- Closes one end of a stage light's housing and carries the pivot on which the light tilts.
- Housing end: 80 mm deep by 64 wide, corners of 2 mm radius. It has tapped M3 holes 18 and 65 mm behind the front edge, 27.5 mm either side of the centreline.
- Pivot: on the centreline, 45 mm behind the front edge. An M6 hand screw comes in from outside and needs a thread that stays put when the screw is taken out.
- A rubber washer, 18 mm across and 2 mm thick, lies between this part and a stand. The stand sweeps over the whole outer face.
- Loads: 500 N of clamp at the pivot, and 240 N across it when the light is flown.
- Indoors, in air up to 40 °C.
- Two per light, 4,000 a year.

The stand passes 2 mm away, less once the rubber is squeezed. A button-head M3 is 1.65 mm high and would leave 0.35 mm at best. I countersink the four screws instead.

That sets the thickness. A 6.7 mm countersink round a 3.4 mm hole is 1.65 mm deep, so 2 mm sheet keeps a 0.35 mm land, while 1.5 mm sheet would be cut right through.

The pivot thread is a self-clinching M6 nut, pressed into an 8.7 mm hole from the inside. The hand screw then pulls it against the sheet, and the clamp force closes through the washer right beside it. The 240 N is shared by four M3 screws, 60 N each.

The outline follows the housing, so no edge stands out. The material is 5052-H32 aluminium, laser cut, countersunk, tumbled and powder coated, with the nut's seat and the countersinks masked.

The part in OpenSCAD (millimetres):

```openscad
// End plate.

$fn = 96;

PIVOT_DEPTH = 45;
M3_CLEAR = 3.4;
M3_SUNK = 6.7;
CLINCH_M6 = 8.7;
DEPTH = 80;
WIDTH = 64;
CORNER = 2;
PORT_Y = [18, 65];
PORT_Z = 27.5;
END_T = 2;
SIDES = [-1, 1];
PORTS = [for (y = PORT_Y, s = SIDES) [y, s * PORT_Z]];
eps = 0.01;

// 90 degree countersunk M3 hole, head flush with the top face
module sunk_hole() {
    sink = (M3_SUNK - M3_CLEAR) / 2;
    rotate_extrude()
        polygon([
            [0, -eps],
            [M3_CLEAR / 2, -eps],
            [M3_CLEAR / 2, END_T - sink],
            [M3_SUNK / 2 + eps, END_T + eps],
            [0, END_T + eps]
        ]);
}

module plate() {
    difference() {
        linear_extrude(END_T)
            offset(r = CORNER)
                offset(delta = -CORNER)
                    translate([0, -WIDTH / 2])
                        square([DEPTH, WIDTH]);

        translate([PIVOT_DEPTH, 0, -eps])
            cylinder(d = CLINCH_M6, h = END_T + 2 * eps);

        // the stand sweeps over these screws
        for (p = PORTS)
            translate(p)
                sunk_hole();
    }
}

plate();
```
